- The GO member of a hand gauge for M8 × 1.25-6H holes. It must screw in freely to the end of the usable thread, down to 48 mm.
- Limits of the hole: pitch diameter 7.188 to 7.348 mm, smallest core 6.647 mm. ISO 1502 applies.
- Datum: tip, x = 0. The holder's steel socket opens at x = 55: taper 1:50, 5.5 mm at the mouth, 16.5 mm deep.
- Depth is counted from the first full crest, which lies 0.6 mm behind the tip.
- A bushing with a 9 mm bore slides along the plug.
- Torque 0.16 N m. The plug is renewed when worn, without changing the holder.
- The firm has general grinding and heat treatment, but no thread grinder.
- 1,500 a year, plus spares.

Wear decides the material: O1 tool steel, hardened to about 62 HRC. The thread is roughed before hardening, and its flanks are finished by an outside thread grinder between the centre holes in both ends.

The pitch diameter is 7.200 mm, 0.012 mm above the hole's lower limit to leave room for wear, and the crests are 8.012 mm. The root is 6.45 mm, below the smallest core, so the core never touches it. Seventeen millimetres of thread give twelve full turns. A longer thread would add grinding and friction, so behind it the plug necks down to 6 mm, which passes the core and gives the wheel its run-out.

The first crest is full after half a pitch, 0.625 mm, as the depth count needs.

The shank tapers 1:50 and is 5.512 mm at the socket's mouth. It wedges over 0.6 mm, holds by friction and can be drawn out again. Fifteen millimetres enter, so it doesn't reach the bottom.

The part in CadQuery (millimetres):

```python
"""GO plug."""

from math import radians, tan
import cadquery as cq

pitch = 1.25
go_d, go_pitch_d, go_thread_l = 8.012, 7.2, 17
go_l, go_neck_d, go_in = 70, 6, 15
root_d = 6.45
tip_d, centre_d, lead_l = 6.2, 2.3, pitch / 2
taper, socket_d, shank_out, shank_tight = 1 / 50, 5.5, 5, 0.012
edge = 0.3
large_d = socket_d + shank_tight + shank_out * taper
go_neck = [(go_thread_l, go_neck_d), (go_l - go_in - shank_out - 1, go_neck_d)]


def half_section(*points):
    """The outline of a turned piece, from pairs of place on the axis and diameter."""
    return cq.Workplane("XY").polyline([(along, d / 2) for along, d in points]).close()


def point_l(d, angle=118):
    return d / 2 / tan(radians(angle / 2))


def root_w(pitch_d):
    """The flat at the bottom of a 60 degree gauge thread."""
    return pitch / 2 - (pitch_d - root_d) * tan(radians(30))


def small_d(shank_in):
    return socket_d + shank_tight - shank_in * taper


d = go_d
pitch_d = go_pitch_d
thread_l = go_thread_l
length = go_l
shank_in = go_in
neck = go_neck

root, crest, half, end_d = root_d / 2, d / 2 + 0.05, root_w(pitch_d) / 2, small_d(shank_in)
flare = (crest - root) * tan(radians(30))
helix = cq.Wire.makeHelix(pitch, pitch, root, dir=cq.Vector(1, 0, 0))
groove = (
    cq.Workplane("XZ")
    .polyline([(-half, root), (half, root), (half + flare, crest), (-half - flare, crest)])
    .close()
    .sweep(helix, isFrenet=True)
)
gauge = half_section(
    (point_l(centre_d, 60), 0), (0, centre_d), (0, tip_d), (lead_l, d), (thread_l - 1, d),
    *neck, (length - shank_in - shank_out, large_d), (length - edge, end_d + edge * taper),
    (length, end_d - 2 * edge), (length, centre_d), (length - point_l(centre_d, 60), 0),
).revolve(360, (0, 0, 0), (1, 0, 0))
for turn in range(-1, int(thread_l / pitch) + 2):
    gauge = gauge.cut(groove.translate((turn * pitch, 0, 0)))

result = gauge
```
